The water tank of a mopping robot is filled through a 12 mm hole in its roof, and this part closes it. The hole lies in a round-ended recess, 46 x 22 mm and 2.5 mm deep. With the recess's centre as datum, the filler hole is at +5 mm along its length and a 3 mm hole is at -13 mm, for keeping the part on the tank. The roof there is 1.6 mm thick. Air must enter as water leaves: a bought duckbill valve does that, with a flange 6.4 mm across and 1 mm thick and a bill 5 mm long, and it belongs in this part. The tank is 272 mm wide with the hole near its middle, so the closure must stay tight under 140 mm of water when the tank is tipped on end, open with wet fingers and not stand above the roof. 100,000 a year.

Silicone seals against a plain moulded hole and stands being pulled thousands of times, so the plug, its flap and its tether are one pressed piece.

The stopper is 12.6 mm across for the 12 mm hole. It is hollow, which lets it squeeze easily, and it tapers below 4 mm so that it finds the hole. The flap is 40 x 17 mm and 2.5 mm thick, level with the roof. It leaves 3 mm at each end of the recess, which lets in a nail but no fingertip, and if all of it lay flat on the recess's floor, wet fingers would find nothing to lift. So the last 6 mm of its free end, beyond the stopper, are a lip, thinned from below to 1.3 mm, which leaves 1.2 mm for a nail to get under it. The lip has no chamfer, since the 0.8 mm one round the rest of the flap would leave its edge only 0.5 mm thick.

The tether is a 3.3 mm stem with a 4 mm barb 11 mm down. Under the 1.6 mm roof that leaves 9.4 mm of lift, more than the stopper's 5.5 mm, so the plug comes clear and still hangs on the tank.

The valve's flange sits in a 6.2 mm pocket in the flap, held by the squeeze, with its bill inside the hollow stopper. A 1 mm hole above it lets the air in.

CAD program (build123d, mm):

```python
"""Filler plug."""

from functools import cache
from math import acos, atan2, cos, degrees, hypot, radians, sin
from build123d import *

ADD, CUT, KEEP = Mode.ADD, Mode.SUBTRACT, Mode.INTERSECT


def polar(r, angle, centre=(0, 0)):
    return (centre[0] + r * cos(radians(angle)), centre[1] + r * sin(radians(angle)))


PLAY = 0.2
PLUG = (40, 17)
PLUG_LIP = (6, 1.3)  # length and thickness of the flap's free end
RECESS_DEPTH = 2.5
FILLER_X, FILLER_D, TETHER_X, TETHER_D = 5, 12, -13, 3
PLUG_SQUEEZE, VENT_D, VALVE = 0.3, 1, (6.4, 1, 5)  # the duckbill valve: flange, its thickness, bill


def rect(x0, x1, y0, y1, r=0):
    with BuildSketch() as s:
        with Locations(((x0 + x1) / 2, (y0 + y1) / 2)):
            Rectangle(abs(x1 - x0), abs(y1 - y0))
        if r:
            fillet(s.vertices(), r)
    return s.sketch


def outline(points, r=0):
    with BuildSketch() as s:
        Polygon(*points, align=None)
        if r:
            fillet(s.vertices(), r)
    return s.sketch


def discs(d, *spots):
    with BuildSketch() as s:
        with Locations(*(spots or [(0, 0)])):
            Circle(d / 2)
    return s.sketch


def link(a, ra, b, rb):
    """Two circles and the tangents between them."""
    way = degrees(atan2(b[1] - a[1], b[0] - a[0]))
    spread = degrees(acos((ra - rb) / hypot(b[0] - a[0], b[1] - a[1])))
    with BuildSketch() as s:
        with BuildLine():
            ThreePointArc(polar(ra, way + spread, a), polar(ra, way + 180, a), polar(ra, way - spread, a))
            Line(polar(ra, way - spread, a), polar(rb, way - spread, b))
            ThreePointArc(polar(rb, way - spread, b), polar(rb, way, b), polar(rb, way + spread, b))
            Line(polar(rb, way + spread, b), polar(ra, way + spread, a))
        make_face()
    return s.sketch


def slot(length, width, at=(0, 0), angle=0):
    reach = (length - width) / 2
    return link(polar(-reach, angle, at), width / 2, polar(reach, angle, at), width / 2)


def sketch(*added, less=(), within=None):
    with BuildSketch() as s:
        add(added)
        for shape in less:
            add(shape, mode=CUT)
        if within:
            add(within, mode=KEEP)
    return s.sketch


def prism(shape, z0, z1, taper=0, mode=ADD, on=Plane.XY):
    """Extrudes a sketch from z0 to z1, drafted so that it narrows toward z1."""
    way = (0, 0, 1 if z1 > z0 else -1)
    with BuildPart() as p:
        extrude(Pos(0, 0, z0) * shape, abs(z1 - z0), dir=way)
    solids = p.solids()
    if taper:
        solids = [s.draft([f for f in s.faces() if f.bounding_box().size.Z > 0.01], Plane((0, 0, z0), z_dir=way), taper) for s in solids]
    return add([on * s for s in solids], mode=mode)


def holes(spots, d, z0, z1, on=Plane.XY):
    return prism(discs(d, *spots), z0, z1, 0, CUT, on)


def turned(profile, mode=ADD, at=(0, 0)):
    """Revolves a profile of (radius, height) points about an upright axis."""
    with BuildPart() as p:
        revolve(Plane.XZ * outline(profile), Axis.Z)
    return add(Pos(*at) * Rot(0, 0, 90) * p.part, mode=mode)


@cache
def make_filler_plug():
    """A flap with a lip for a nail, a hollow stopper, a vent with a seat for its valve, and a barbed stem that keeps it on the tank."""
    with BuildPart() as p:
        flap = sketch(slot(PLUG[0] - 6, PLUG[1], (-3, 0)), rect(0, PLUG[0] / 2, -PLUG[1] / 2, PLUG[1] / 2, 4))
        prism(flap, 0, RECESS_DEPTH)
        chamfer(p.edges().group_by(Axis.Z)[-1], 0.8)
        # the free end is a thin lip without a chamfer, so that a nail gets under it
        free_end = rect(PLUG[0] / 2 - PLUG_LIP[0], PLUG[0], -PLUG[1], PLUG[1])
        prism(free_end, -1, RECESS_DEPTH + 1, 0, CUT)
        prism(sketch(flap, within=free_end), RECESS_DEPTH - PLUG_LIP[1], RECESS_DEPTH)
        turned([(0, 0), (FILLER_D / 2 + PLUG_SQUEEZE, 0), (FILLER_D / 2 + PLUG_SQUEEZE, -4), (FILLER_D / 2 - 0.6, -5.5), (4, -5.5), (3.8, -0.01), (0, -0.01)], at=(FILLER_X, 0))
        turned([(0, 0), (TETHER_D / 2 + 0.15, 0), (TETHER_D / 2 + 0.15, -11), (TETHER_D / 2 + 0.5, -11.5), (TETHER_D / 2 - 0.5, -15), (0, -15)], at=(TETHER_X, 0))
        holes([(FILLER_X, 0)], VENT_D, -1, RECESS_DEPTH)
        holes([(FILLER_X, 0)], VALVE[0] - PLAY, -1, VALVE[1])
    return p.part


result = make_filler_plug()
```
